A release solenoid pulls a steel plunger up towards a fixed steel core. The motion has to come out through the core, to a striker on top. This part links plunger and striker. Heights are from the plunger's upper face, at rest.

- Plunger: M4 thread, 9 deep, in that face.
- Air gap: from 0 to 22. It must stay magnetically open, or the pull at the start of the stroke is lost.
- Core: from 22 to 39, with a 4.2 hole through it.
- Above it lie a rubber washer, 1.5 thick, and an M4 nut, 3.2 high, that locks the striker.
- Striker: M4 thread, 11 deep, from its lower face.
- Stroke 22; force up to 60 N, with a blow at the end.

Each breaker has four; 12,000 a year.

Ordinary steel would carry the flux across the gap beside the plunger, so the rod is austenitic stainless, 304, which is hardly magnetic when annealed and needs no coating. Hard drawing makes it magnetic, so the wire is ordered annealed.

Its diameter is 4 mm, the size of the threads at both ends, and runs in the core's 4.2 mm hole with 0.1 on each side. That allows plain wire, cut off and threaded, with no turned shoulders. Even 60 N makes only about 8 MPa in the thread's core.

The length adds up from its neighbours: 8 in the plunger, 39 to the top of the core, 4.7 for washer and nut, and 8.3 in the striker, 60 mm in all. Neither end bottoms in its hole. So nothing clamps the lower thread, and it is set 8 deep with medium-strength threadlocker, or the blows would work it loose.

The lower thread is 9 long. The upper one is 16, so it reaches below the nut and lets the striker's height be set before locking. Both ends have 0.4 mm chamfers.

The model, in FreeCAD:

```python
"""Plunger rod. Stainless, so that it doesn't bridge the air gap; M4 at both ends.

z = 0 is its lower end, 8 below the plunger's upper face"""

import FreeCAD as App
import Part
from FreeCAD import Vector

PLUNGER_ROD = 60

rod = Part.makeCylinder(4 / 2, PLUNGER_ROD)
# The round edges at both ends
rims = [edge for edge in rod.Edges if isinstance(edge.Curve, Part.Circle)]
rod = rod.makeChamfer(0.4, rims)

result = rod
Part.show(result)
```
